- Job: the wrist of a robot arm. It swings ±115° about J5 (the y axis), counted from the tool straight ahead (-x), and carries the tool's drive on J6 (the z axis, tool downward). From this downward pose that is 25° toward +x and 205° by way of -x. Datum: where the axes cross.
- Right: J5 reducer's output face at y = 25, ⌀38, eight M4 on ⌀26 and a ⌀3 dowel at x = -13; its fixed body, ⌀63, surrounds that face.
- Left: a shaft cartridge with spigot ⌀34 × 16 and its seat at y = -43, six M3 on ⌀42. Bearing 6810 sits on the cartridge, its inner ring against a ⌀54 shoulder at the same y.
- Below: J6 reducer, flange ⌀73 seated at z = -50, pilot ⌀48 reaching z = -43, six M4 on ⌀65.
- Inside: two mitre gears, each reaching 27 from the centre, in about 60 cm³ of grease.
- Room: between fork arms at y = ±44; a ⌀86 boss on the right arm reaches in to y = 40. The fork's cross wall begins at x = 73, and the grommet in it stands out to x = 70.5.
- Load: 70 Nm peak about J5, 30 Nm about J6.
- 300 a year, in dusty air.

Two crossing drives and a grease room call for a hollow body with openings on three sides. It is sand cast in A356 round two cores, heat treated to T6 so that it bears the screw heads, then milled from both sides and at the nose.

The body is a barrel of ⌀100 with a nose of ⌀82. A floor 5.5 mm thick closes the grease room toward the J5 reducer and takes its eight screws. Their heads span 26 + 7 = 33 mm, so they go in and are driven through the ⌀34 bore on the left. A reamed ⌀8 hole in the floor is the datum for machining both sides, which keeps them in line; the reducer's solid output face covers it.

The right face is milled back to y = 38, so the housing slides in past the fork's boss with 2 mm to spare. The nose runs down to z = -68, a rim round the J6 flange. Two M10×1 ports on opposite sides let grease in at one and air out at the other. The 60 cm³ are measured in: with the tool down, grease would show at the second port only at some 80 cm³.

CAD program (CadQuery, mm):

```python
"""Wrist housing."""

import cadquery as cq

PITCH = {3: 0.5, 4: 0.7}
CLEAR = {4: 4.5}

HAND = 90
ZERO_W = 3  # at an axis's zero a gauge blade drops into both its notches
OUT_DOWEL_D = 3  # it clocks a link on a strain wave unit's output
WAVE17_OUT_D, WAVE17_BODY_D, WAVE17_FLANGE_AT, WAVE17_OUT_PCD, WAVE17_OUTS = 38, 63, 25, 26, 8
WAVE14_FLANGE_D, WAVE14_SEAT, WAVE14_PILOT_D, WAVE14_PCD, WAVE14_SCREW, WAVE14_SCREWS = 73, 27, 48, 65, 4, 6
GREASE_PLUG_D = 10  # two, for the mitre gears' room

POCKET_FLOOR = 50
J5_BOSS_Y = 40
BARREL_D, BARREL_HALF, NOSE_D, NOSE_END, WRIST_FLOOR = 100, 42, 82, 68, 5.5
BARREL_RIGHT_Y, BARREL_RIGHT_Z = J5_BOSS_Y - 2, -46  # its right face is milled back down to this height, to slide in past the fork's boss
SUPPORT_W, SUPPORT_SHOULDER_D = 7, 54  # bearing 6810
CARTRIDGE_SPIGOT_D, CARTRIDGE_PCD = 34, 42
CARTRIDGE_Y = POCKET_FLOOR - SUPPORT_W
TOOL_T = 13  # ISO 9409-1-50-4-M6
J5_DATUM_D = 8  # both sides of the housing are machined from it
WRIST_ROOM_D, WRIST_ROOM_LEFT, WRIST_ROOM_THROAT = 76, 28, 38

seat, out, y = TOOL_T - HAND + WAVE14_SEAT, WAVE17_OUT_D / 2, POCKET_FLOOR - WAVE17_FLANGE_AT
spigot, pilot = CARTRIDGE_SPIGOT_D / 2, WAVE14_PILOT_D / 2

ELBOW_HUB = cq.Plane(origin=(0, 0, 0), xDir=(1, 0, 0), normal=(0, 1, 0))
J5_AXIS = cq.Plane(origin=(0, y, 0), xDir=(1, 0, 0), normal=(0, 1, 0))


def turned(profile, plane):
    """The solid that a half section of (radius, level) sweeps: about the Y axis from "XY", about the Z axis from "XZ"."""
    return cq.Workplane(plane).polyline(profile).close().revolve(360, (0, 0), (0, 1))


def tapped(at, pcd, count, d, depth):
    """What the drill and tap take out of a circle of blind holes. Threads stand at their major diameter."""
    r = (d - PITCH[d]) / 2
    drilled = depth + 2.5 * PITCH[d]
    tool = turned([(0, 1), (d / 2, 1), (d / 2, -depth), (r, -depth), (r, -drilled), (0, -drilled - 0.36 * r)], "XZ").val()
    return cq.Workplane(at).polarArray(pcd / 2, 0, 360, count).eachpoint(lambda loc: tool.moved(loc), True)


# outside
barrel = (
    cq.Workplane(ELBOW_HUB)
    .workplane(offset=-CARTRIDGE_Y - 2)
    .circle(BARREL_D / 2)
    .extrude(CARTRIDGE_Y + BARREL_RIGHT_Y + 4)
)
nose = turned([(0, 0), (NOSE_D / 2, 0), (NOSE_D / 2, -NOSE_END + 6), (NOSE_D / 2 - 2, -NOSE_END), (NOSE_D / 2 - 2, -NOSE_END - 2),
               (0, -NOSE_END - 2)], "XZ")

# cores
room = (
    cq.Workplane(ELBOW_HUB)
    .workplane(offset=-WRIST_ROOM_LEFT)
    .circle(WRIST_ROOM_D / 2)
    .extrude(WRIST_ROOM_LEFT + y - WRIST_FLOOR - 2)
    .edges("%CIRCLE")
    .fillet(8)
)
throat = cq.Workplane("XY").circle((WRIST_ROOM_THROAT - 4) / 2).extrude(-NOSE_END - 4)

wrist = barrel.union(nose).cut(room.union(throat))

# machined: the right side for the J5 reducer, the left for the bearing housing, the nose for the J6 reducer
wrist = wrist.cut(
    cq.Workplane("XY")
    .box(120, 50 - BARREL_RIGHT_Y, 60 - BARREL_RIGHT_Z, centered=False)
    .translate((-60, BARREL_RIGHT_Y, BARREL_RIGHT_Z))
)
wrist = wrist.cut(turned([(0, 50), (WAVE17_BODY_D / 2 + 1, 50), (WAVE17_BODY_D / 2 + 1, y + 2),
                          (out + 0.5, y + 2), (out, y + 1.5), (out, y), (0, y)], "XY"))
wrist = wrist.cut(turned([(0, y - WRIST_FLOOR), (spigot, y - WRIST_FLOOR), (spigot, -CARTRIDGE_Y + 0.5), (spigot + 0.5, -CARTRIDGE_Y),
                          (SUPPORT_SHOULDER_D / 2, -CARTRIDGE_Y), (SUPPORT_SHOULDER_D / 2, -BARREL_HALF),
                          (60, -BARREL_HALF), (60, -50), (0, -50)], "XY"))
wrist = wrist.cut(turned([(0, -NOSE_END - 5), (50, -NOSE_END - 5), (50, -NOSE_END), (WAVE14_FLANGE_D / 2 + 0.5, -NOSE_END),
                          (WAVE14_FLANGE_D / 2 + 0.5, seat), (pilot + 0.5, seat), (pilot, seat + 0.5), (pilot, seat + 8),
                          (0, seat + 8)], "XZ"))

# the J5 output's screws, its dowel midway between two of them, and the datum bore
wrist = wrist.cut(
    cq.Workplane(J5_AXIS)
    .polarArray(WAVE17_OUT_PCD / 2, 180 / WAVE17_OUTS, 360, WAVE17_OUTS)
    .circle(CLEAR[4] / 2)
    .extrude(-WRIST_FLOOR - 0.5)
)
wrist = wrist.cut(
    cq.Workplane(J5_AXIS)
    .moveTo(-WAVE17_OUT_PCD / 2, 0)
    .circle(OUT_DOWEL_D / 2)
    .extrude(-WRIST_FLOOR - 0.5)
)
wrist = wrist.cut(cq.Workplane(J5_AXIS).circle(J5_DATUM_D / 2).extrude(-WRIST_FLOOR - 0.5))

# tapped holes for the bearing housing and the J6 reducer
wrist = wrist.cut(tapped(cq.Plane((0, -CARTRIDGE_Y, 0), (1, 0, 0), (0, -1, 0)), CARTRIDGE_PCD, 6, 3, 7.5))
wrist = wrist.cut(tapped(cq.Plane((0, 0, seat), (1, 0, 0), (0, 0, -1)), WAVE14_PCD, WAVE14_SCREWS, WAVE14_SCREW, 8.5))

# grease ports, front and back
wrist = wrist.cut(
    cq.Workplane("YZ", origin=(0, -5, 0))
    .circle(GREASE_PLUG_D / 2)
    .extrude(BARREL_D / 2 + 1, both=True)
)

# zero notches of J5 and J6
wrist = wrist.cut(
    cq.Workplane(cq.Plane((0, BARREL_RIGHT_Y, 0), (-1, 0, 1), (0, 1, 0)))
    .center(BARREL_D / 2 - 2 + 5, 0)
    .slot2D(10, ZERO_W)
    .extrude(-5)
)
wrist = wrist.cut(
    cq.Workplane(cq.Plane((0, 0, -NOSE_END), (0, 1, 0), (0, 0, -1)))
    .center(35 + 5, 0)
    .slot2D(10, ZERO_W)
    .extrude(-2)
)

result = wrist
```
